Round each propeller of a small submersible goes a nozzle that raises thrust equally ahead and astern, held from the thruster's body; 100 are needed a year, too few for a mould. With the front face of the body's 90 mm flange as datum, four M4 threads lie on a 74 mm circle at 45 degrees, four M5 screw heads on a 78 mm circle at 0 degrees, a 57 mm nose rises for 10 mm and then tapers, and the 127 mm propeller turns with its mid-plane at 77 mm. It works in seawater, must keep clear of the blades when its rim is knocked with 200 N, and beyond 100 mm from the datum a guard tube passes 79 mm from the axis.

Thrust is wanted both ways, so the nozzle is the same at both ends: a 132 mm throat at the propeller's mid-plane, opening to about 144 mm at each lip. The blades have 2.5 mm all round. The nozzle is 66 mm long and 154 mm outside, which passes the guard tube, and its wall thins to 4 mm at the waist.

The knock matters more than the thrust. Straight single struts would bend under it. I use eight 9 mm struts that start either side of the four M4 screws and meet in pairs at the nozzle, so each pair is a triangle and the load goes along the struts.

They stand on an 8 mm ring that slips over the nose and is notched round the M5 heads. Sintered PA12 makes nozzle, struts and ring in one piece without a mould, and doesn't corrode in the sea.

The part in FreeCAD (millimetres):

```python
"""Duct. A nozzle flared at both ends, for thrust both ways. Its struts meet in pairs, so that a knock pulls and pushes them and bends none.

z runs outward along the propeller's axis from the back of the body's flange; the flange's front face, on which the ring stands, is z = 10."""

import math
import FreeCAD as App
import Part
from FreeCAD import Vector

FLANGE_D = 90
FLANGE_T = 10
FLANGE_PCD = 78
NOSE_ROOT_D = 57
DUCT_Z, DUCT_L, DUCT_BORE, DUCT_D, DUCT_WAIST, DUCT_LIP = 54, 66, 132, 154, 140, 7
STRUT_D, STRUT_ROOT_R, STRUT_SPREAD, ROOT_T, ROOT_PCD, ROOT_TURN = 9, 38, 16, 8, 74, 45  # a strut starts either side of each screw; 200 N on the duct's lip leaves the blades free
Z = Vector(0, 0, 1)


def polar(radius, angle, z):
    return Vector(radius * math.cos(math.radians(angle)), radius * math.sin(math.radians(angle)), z)


near, mid, far, lip = DUCT_Z, DUCT_Z + DUCT_L / 2, DUCT_Z + DUCT_L, DUCT_D / 2
bore_near, bore_far = Vector(lip - 5, 0, near), Vector(lip - 5, 0, far)
waist_far, waist_near = Vector(lip, 0, far - DUCT_LIP), Vector(lip, 0, near + DUCT_LIP)
bore = Part.Arc(bore_near, Vector(DUCT_BORE / 2, 0, mid), bore_far).toShape()
waist = Part.Arc(waist_far, Vector(DUCT_WAIST / 2, 0, mid), waist_near).toShape()
front = Part.makePolygon([bore_far, Vector(lip, 0, far), waist_far])
back = Part.makePolygon([waist_near, Vector(lip, 0, near), bore_near])
wall = Part.Face(Part.Wire([bore] + front.Edges + [waist] + back.Edges))
duct = wall.revolve(Vector(0, 0, 0), Z, 360)
duct = duct.makeFillet(2, [e for e in duct.Edges if e.isClosed()])

ring = Part.makeCylinder(FLANGE_D / 2 - 2, ROOT_T, Vector(0, 0, FLANGE_T))
ring = ring.cut(Part.makeCylinder(NOSE_ROOT_D / 2 + 0.25, ROOT_T, Vector(0, 0, FLANGE_T)))

struts = []
for side in (-1, 1):
    root = polar(STRUT_ROOT_R, side * (ROOT_TURN - STRUT_SPREAD), FLANGE_T + ROOT_T - 3.5)
    head = Vector(lip - 4.5, side * STRUT_D / 2, near + 5)
    strut = Part.makeCylinder(STRUT_D / 2, (head - root).Length, root, head - root)
    struts += [strut.rotated(Vector(0, 0, 0), Z, angle) for angle in (0, 90, 180, 270)]
duct = duct.fuse([ring] + struts).removeSplitter()

cutters = []
for angle in (0, 90, 180, 270):
    # notches for the flange's screws
    cutters.append(Part.makeCylinder(9, ROOT_T, polar(FLANGE_PCD / 2 + 4, angle, FLANGE_T)))
    cutters.append(Part.makeCylinder(2.25, ROOT_T, polar(ROOT_PCD / 2, ROOT_TURN + angle, FLANGE_T)))
duct = duct.cut(cutters).removeSplitter()

result = duct
Part.show(result)
```
